Job: close the top of a bearing housing on a manipulator's shoulder, keep the grease in and the dust out, and let a rotary air union through. 60 a year.

All heights are from the housing's top face. The housing is 177.8 mm across, with a bore of 124.94 mm and four M6 threads on a 151 mm circle. Inside, the spindle ends 6 mm below the face. The union's barrel, 44 mm across, runs down the axis into the spindle. The union's flange, 80 mm across, has its underside 8.5 mm above the face. The union rides on the spindle alone and must not touch the cap.

An M8 pin stands 35 mm from the axis, midway between two screws, and takes the union's body round with the housing. The cap carries that pin. The only load is the union's light drag.

There are 14.5 mm between the spindle's end and the union's flange, and both must stay clear. The cap fills the middle of that: a 5 mm flange on the face and a 4 mm pilot in the bore. This leaves 2 mm over the spindle and 3.5 mm under the union, a gap that a foam ring can shut.

The pilot is 124.79 mm across, 0.15 under the bore, and centres the cap. The hole for the barrel is 48 mm, 2 mm clear all round. Flange and pilot together give the pin's M8 thread 9 mm, enough in aluminium for so small a drag.

The load is light and the part is round, so it is turned from a sawn disc of 6061. At 168 mm the rim stays inside the housing and still surrounds the screw heads. The four 6.6 mm holes and the thread are drilled in a jig.

CAD program (CadQuery, mm):

```python
"""Shoulder cap."""

import cadquery as cq

M8 = 8
CLEAR_M6 = 6.6

CAP_PILOT = 4
TAPER_D = 125
CUP_SEAT = TAPER_D - 0.06
HUB_SCREWS_D = 151
CAP_D = 168
CAP_T = 5
UNION_BARREL = 44
WELL_D = UNION_BARREL + 4
TORQUE_PIN_R = 35
CHAMFER = 0.5

pilot = (
    cq.Workplane("XY")
    .circle((CUP_SEAT - 0.15) / 2)
    .extrude(-CAP_PILOT)
    .faces("<Z")
    .edges()
    .chamfer(CHAMFER)
)

cap = (
    cq.Workplane("XY")
    .circle(CAP_D / 2)
    .extrude(CAP_T)
    .edges("%CIRCLE")
    .chamfer(CHAMFER)
    .union(pilot)
)

# The well, chamfered at both ends
cap = (
    cap.faces(">Z")
    .workplane(origin=(0, 0, 0))
    .hole(WELL_D)
    .edges(cq.selectors.RadiusNthSelector(0))
    .chamfer(CHAMFER)
)

# Hub screws, and the tapped hole of the torque pin
cap = (
    cap.faces(">Z")
    .workplane(origin=(0, 0, 0))
    .polarArray(HUB_SCREWS_D / 2, 45, 360, 4)
    .hole(CLEAR_M6)
    .faces(">Z")
    .workplane(origin=(0, 0, 0))
    .moveTo(0, -TORQUE_PIN_R)
    .hole(M8)
)

result = cap
```
